At the end of each arm of a six-rotor camera drone, a part must join the motor to two split clamps that grip the 25 mm arm tube. With the motor's axis as the origin and x along the arm, the clamps stand at x = ±19 mm with M3 bolts at y = ±16 mm, and their flat tops lie 18 mm above the tube's axis; the motor's flat base has four M3 threads, 4.5 mm deep, on a 25 mm circle at 45° to the arm, and an 8 mm circlip turns in its centre 0.3 mm above the base face. The motor pulls up with 24 N and twists with 0.5 N m, outdoors, and 600 parts are needed a year.

The part only bridges two flat faces, so a flat plate does the job. I rout it from 2 mm 7075 aluminium and anodise it. It measures 46 × 40 mm, which leaves 4 mm from each clamp bolt's centre to the edge, with corners of the same radius.

Half the thrust, 12 N, acts 10.2 mm from each pair of clamp bolts, or 122 N mm. Across the centre hole 24 mm of width remains, with a section modulus of 16 mm³, so the stress is about 8 MPa. Strength is no concern.

The thickness also suits the screws: an M3 × 6 passes through 2 mm and enters 4 mm of the motor's 4.5 mm thread. Its head fits in the space above the tube, between the clamps. A 16 mm centre hole keeps the plate well away from the turning circlip.

The part in OpenSCAD (millimetres):

```openscad
// Motor plate.

$fn = 96;

PLATE = 2;
M3_HOLE = 3.2;
BOLT_Y = 16;
TIP_CLAMP_X = 19;
MOTOR_BOLT_R = 12.5;

eps = 0.01;

module rounded_rectangle(size, r) {
    offset(r) square([size.x - 2 * r, size.y - 2 * r], center = true);
}

module hole(d = M3_HOLE) {
    translate([0, 0, -eps]) cylinder(d = d, h = PLATE + 2 * eps);
}

module clamp_holes() {
    for (x = [-TIP_CLAMP_X, TIP_CLAMP_X], y = [-BOLT_Y, BOLT_Y])
        translate([x, y, 0]) hole();
}

module motor_holes() {
    for (a = [45 : 90 : 315])
        rotate([0, 0, a]) translate([MOTOR_BOLT_R, 0, 0]) hole();
}

difference() {
    linear_extrude(PLATE)
        rounded_rectangle([2 * TIP_CLAMP_X + 8, 2 * BOLT_Y + 8], 4);
    hole(16);  // clears the shaft's circlip
    clamp_holes();
    motor_holes();
}
```
